This vessel holds 200 to 250 mL of suspension, all below its neck, while a centrifuge spins it at 13,200 g; the neck end feels 45% of that. It stands in a flat-floored cavity of 62.0 to 62.5 mm bore and 100 mm depth, and heights here are from that floor. A 9 g screw cap closes it: bore 38.4 mm, one right-hand ridge with 36.5 mm crests, pitch 4.23 mm, two turns, bearing upwards on a 10 degree flank that starts at 110.2 mm on a 38 mm diameter. The cap's 12 degree seal cone measures 29.1 mm across at 121.2 mm, its ceiling is at 122.3 mm, and its skirt ends at 108.3 mm. We need 200,000 a year, each under 60 g, showing the sediment, standing on a 10 degree slope, and surviving 121 °C steam, -40 °C, ethanol and bleach.

The cavity carries wall and floor, so the shoulder is the loaded part: cap and neck together press on it with about 770 N. I blow it in medical polypropylene, a copolymer grade for the cold, because no solid core could leave a 57 mm body through the mouth.

The body is 61.8 mm across with a 2.4 mm wall, thickened to 2.9 mm in the shoulder only; 2.9 mm throughout would break both the mass limit and the capacity. The shoulder slopes at 15 degrees and stays 2.7 mm below the cap's skirt. A 10 mm heel leaves a 41.8 mm standing circle, and a 1 mm push-up lifts the middle of the pinch seam off the bench. Each spin presses the push-up flat. If it met the floor in a sharp 7 degree crease, the bending would gather there, right across the seam, so that rim is rounded to 60 mm outside and 57.6 mm inside, which spreads the bending and keeps its strain near 2%.

The neck is 33.4 mm across with a two-turn buttress thread. Blowing leaves the mouth rough, so one cutter reams it to 28.8 mm and bevels it by 0.5 mm. The seal cone then wedges in by 0.15 mm a side, with the rim 0.6 mm short of the ceiling.

The part in CadQuery (millimetres):

```python
"""Bottle."""

import cadquery as cq
from math import cos, radians, sin, sqrt, tan

BODY_D = 61.8  # slides into a 250 mL rotor cavity
BOTTLE_H = 121.7
WALL, SHOULDER_WALL = 2.4, 2.9  # thicker where the rotor's cavity gives no support
HEEL_R = 10
SHOULDER_Z, SHOULDER_R, SHOULDER_ANGLE = 102.5, 6, 15
PUSH_UP_D, PUSH_UP_H, PUSH_UP_BLEND = 32, 1, 60  # shallow dome, which lies down on the cavity's floor in a spin, its sizes
NECK_D, NECK_BLEND = 33.4, 4
MOUTH_D, MOUTH_CHAMFER = 28.8, 0.5  # one smooth bore, and the bevel under which the seal ring seats
THREAD_D, PITCH, TURNS = 38, 4.23, 2
THREAD_Z = 110.2  # lower end of the neck's thread, under its crest
LOAD_FLANK = 10
BACK_FLANK = 25
NECK_CREST = 0.7
RUN_OUT, RUN_OUT_ANGLE, FOOTING = 5, 30, 0.3  # ramps at the thread's ends, and how far it stands in its wall


def slope(angle):
    return tan(radians(angle))


def bottle_form(height, neck_d=NECK_D, wall=0, shoulder_wall=0):
    """The bottle's outside as a solid, with a bare neck up to height; with walls, the room inside it."""
    body, neck = BODY_D / 2 - wall, neck_d / 2
    shoulder_z = SHOULDER_Z + wall * slope(SHOULDER_ANGLE) - shoulder_wall / cos(radians(SHOULDER_ANGLE))
    neck_z = shoulder_z + (body - neck) * slope(SHOULDER_ANGLE)
    dome = (PUSH_UP_D**2 / 4 + PUSH_UP_H**2) / (2 * PUSH_UP_H)

    # The dome ends at its rim, and a wide blend leads from there to the flat floor
    dome_z = PUSH_UP_H - dome
    floor_r = sqrt((dome + PUSH_UP_BLEND) ** 2 - (PUSH_UP_BLEND - dome_z) ** 2)
    share = (dome + wall) / (dome + PUSH_UP_BLEND)
    rim, rim_z = share * floor_r, dome_z + share * (PUSH_UP_BLEND - dome_z)
    dome_mid = (rim / 2, dome_z + sqrt((dome + wall) ** 2 - (rim / 2) ** 2))

    # Lengths that the roundings take from the lines at the heel and at the shoulder's two corners
    heel = HEEL_R - wall
    outer = (SHOULDER_R - wall) * slope((90 - SHOULDER_ANGLE) / 2)
    inner = (NECK_BLEND + shoulder_wall) * slope((90 - SHOULDER_ANGLE) / 2)
    run, rise = cos(radians(SHOULDER_ANGLE)), sin(radians(SHOULDER_ANGLE))

    return (
        cq.Workplane("XZ")
        .moveTo(0, PUSH_UP_H + wall)
        .threePointArc(dome_mid, (rim, rim_z))
        .tangentArcPoint((floor_r, wall), relative=False)
        .lineTo(body - heel, wall)
        .tangentArcPoint((body, wall + heel), relative=False)
        .lineTo(body, shoulder_z - outer)
        .tangentArcPoint((body - outer * run, shoulder_z + outer * rise), relative=False)
        .lineTo(neck + inner * run, neck_z - inner * rise)
        .tangentArcPoint((neck, neck_z + inner), relative=False)
        .lineTo(neck, height)
        .lineTo(0, height)
        .close()
        .revolve(360, (0, 0, 0), (0, 1, 0))
    )


def thread(root, crest, width, z):
    """A buttress ridge between two radii, from height z up. The neck's stands outward and bears on its underside; the cap's lies against it."""
    side = 1 if crest > root else -1
    foot = root - side * FOOTING
    load = [(r, (r - THREAD_D / 2) * slope(LOAD_FLANK)) for r in (foot, crest)]
    back = load[1][1] + side * width
    section = (
        cq.Workplane("XZ")
        .polyline([*load, (crest, back), (foot, back + (crest - foot) * slope(BACK_FLANK))])
        .close()
    )
    profile = section.val()
    path = cq.Wire.makeHelix(PITCH, PITCH / 4, crest)
    quarter = section.sweep(path, isFrenet=True).val()

    ridge = cq.Workplane(obj=quarter)
    for k in range(1, 4 * TURNS):
        ridge = ridge.union(
            cq.Workplane(obj=quarter.moved(cq.Location((0, 0, k * PITCH / 4), (0, 0, 1), 90 * k)))
        )
    for end, way in ((0, -1), (TURNS * PITCH, 1)):
        along = path.tangentAt(0) * way - cq.Vector(side * slope(RUN_OUT_ANGLE), 0, 0)
        ramp = cq.Solid.extrudeLinear(profile, [], along.normalized() * RUN_OUT)
        ridge = ridge.union(cq.Workplane(obj=ramp.moved(cq.Location((0, 0, end)))))
    return ridge.translate((0, 0, z))


def neck_thread():
    return thread(NECK_D / 2, THREAD_D / 2, NECK_CREST, THREAD_Z)


bottle = (
    bottle_form(BOTTLE_H)
    .union(neck_thread())
    .cut(bottle_form(BOTTLE_H, MOUTH_D, WALL, SHOULDER_WALL))
)
# Bevel in the mouth
bottle = bottle.faces(">Z").edges(cq.selectors.RadiusNthSelector(0)).chamfer(MOUTH_CHAMFER)

result = bottle
```
